A 50 W motor sits crosswise in a robot's forearm and drives the wrist by a thin belt. Design the piece that mounts it and allows tensioning. Datum: the motor's axis and mounting face. The driven pulley lies toward 225° from x.

- Motor: 40 mm square, 0.5 kg, pilot 30 mm, flange 5 mm thick. Four 3.4 mm holes on 46 mm, at 45°; not all need be used. Screws come from the motor's side.
- Forearm: a flat seat level with the motor's face, with a 42 mm square window for the motor. M3 threads 26.5 mm from the axis, at 0, 90, 180 and 270°.
- Motor pulley: 21 mm rim, from 3.5 mm above the motor's face.
- Room: 27 mm to each side of the belt line.
- Adjustment: 1.5 mm in all along the belt.

Belt pull is 19 N net at peak. Dry, under a cover. 800 a year.

With 19 N of belt pull, space decides the shape. I laser cut the plate from S235, tap it and zinc plate it.

It is 3 mm thick: one diameter of thread for M3, and 0.5 mm below the pulley's rim. The motor's 8 mm screws pass its 5 mm flange and end flush, so nothing stands up under the belt.

Two of the motor's four holes are enough. Even at 2 kN each and friction of 0.15 they hold 600 N. I use the pair on the belt line, at 45° and 225°. The sides of the plate can then run straight from ear to ear, 23.4 mm from the belt line, inside the 27 mm allowed.

Four ears of 4.7 mm radius carry slots 3.4 mm wide. The slots run at 45°, along the belt, and give 0.8 mm each way. A 30.3 mm hole centres the motor and clears the pulley.

The part in OpenSCAD (millimetres):

```openscad
// J5 motor plate.

$fn = 96;

CLEAR = 3.4;  // M3

// Servo
PILOT = 30;
PCD = 46;
MOTOR_SCREW = 3;

// Belt stage
PLATE = 3;
SCREW = 3;
EARS = [[26.5, 0], [0, 26.5], [-26.5, 0], [0, -26.5]];
BELT_ANGLE = 45;  // direction of the belt, in the motor's coordinates
TRAVEL = 0.8;     // to each side

eps = 0.01;

function ring(pcd, count, start = 0) =
    [for (k = [0 : count - 1]) pcd / 2 * [cos(start + 360 * k / count), sin(start + 360 * k / count)]];

motor_bolts = ring(PCD, 2, 45);

// A motor plate, in its motor's coordinates.
module plate_outline() {
    hull() {
        for (p = EARS) translate(p) circle(r = SCREW + 1.7);
        for (p = motor_bolts) translate(p) circle(r = 4);
    }
}

// The belt is tensioned by sliding the motor's plate along these.
module slots() {
    for (p = EARS)
        translate(p)
            rotate(BELT_ANGLE)
                hull()
                    for (s = [-1, 1]) translate([s * TRAVEL, 0]) circle(d = CLEAR);
}

difference() {
    linear_extrude(PLATE) plate_outline();

    translate([0, 0, -eps])
        linear_extrude(PLATE + 2 * eps) {
            circle(d = PILOT + 0.3);
            slots();
            for (p = motor_bolts) translate(p) circle(d = MOTOR_SCREW);
        }
}
```
